Every pole of our 4000 A breaker needs a block that joins two flat studs to the hinge bar of the moving contact: three a breaker, 900 a year. It sits on the front face of an insulating base. In mm, d is forward from that face and h is up from midway between the studs; everything is centred sideways.

The studs are 100 wide and 16 thick, at h = ±38.5, and end at d = 5. The hinge bar is 25 thick; its rear end stands at d = 20, from h = -34 to 26. Two M10 bolts come through the base, 52 apart at h = 62, and reach d = 17.8. The base's cheeks are 112 apart, and above h = 26 a magnet begins at d = 28.

These joints are never undone, and must add as little resistance as possible. Racking pushes the two studs forward with 4000 / 6 = 670 N.

Low resistance and joints that are never undone point to solid copper and brazing. The block is sawn from ETP bar, 100 x 25, to a height of 122.5, and its seats are milled.

Two rebates at the back, 5 deep and 16.1 high, take the studs across their full width. A slot in front, 5 deep and 25.1 wide, takes the hinge bar. The 0.1 of play lets the solder flow in.

Each stud brings 2000 A. Between the studs the section is 100 x 25 - 25 x 5 = 2375 mm², or 0.84 A/mm². The hinge bar's end face, 25 x 60, passes all 4000 A at 2.7.

The block rises past the upper stud to h = 76, to give the two M10 threads some metal. It pries on that top edge, so each bolt holds 670 x 76 / 14 / 2 = 1820 N. At 25 thick the block stays 3 clear of the magnet. It is silvered after brazing.

The part in OpenSCAD (millimetres):

```openscad
// Lower block. From its rear face, midway between the studs.

$fn = 96;

SIDES = [-1, 1];
RUN = 0.05;
UPPER_Z = 447;
LOWER_Z = 232;
STUD_PITCH = 77;
STUD_W = 100;
STUD_T = 16;
STUD_SEAT = 5;
TERMINAL_BOLT_X = 26;
TERMINAL_BOLT_ZS = [294, UPPER_Z];
BLOCK_H = STUD_PITCH + STUD_T;
LOWER_BLOCK_T = 25;
LOWER_BLOCK_TOP = 308;
HINGE_T = 25;
eps = 0.01;

// The two rebates into which a terminal block's studs are brazed.
module stud_seats() {
    h = STUD_T + 2 * RUN;
    for (s = SIDES)
        translate([-STUD_W / 2 - eps, -eps, s * STUD_PITCH / 2 - h / 2])
            cube([STUD_W + 2 * eps, STUD_SEAT + eps, h]);
}

module hinge_slot() {
    w = HINGE_T + 2 * RUN;
    translate([-w / 2, LOWER_BLOCK_T - STUD_SEAT, -BLOCK_H])
        cube([w, STUD_SEAT + eps, 2 * BLOCK_H]);
}

module terminal_bolt_holes() {
    for (s = SIDES)
        translate([s * TERMINAL_BOLT_X, -eps, TERMINAL_BOLT_ZS[0] - LOWER_Z])
            rotate([-90, 0, 0])
                cylinder(d = 10, h = LOWER_BLOCK_T + 2 * eps);
}

difference() {
    translate([-STUD_W / 2, 0, -BLOCK_H / 2])
        cube([STUD_W, LOWER_BLOCK_T, LOWER_BLOCK_TOP - LOWER_Z + BLOCK_H / 2]);
    stud_seats();
    hinge_slot();
    terminal_bolt_holes();
}
```
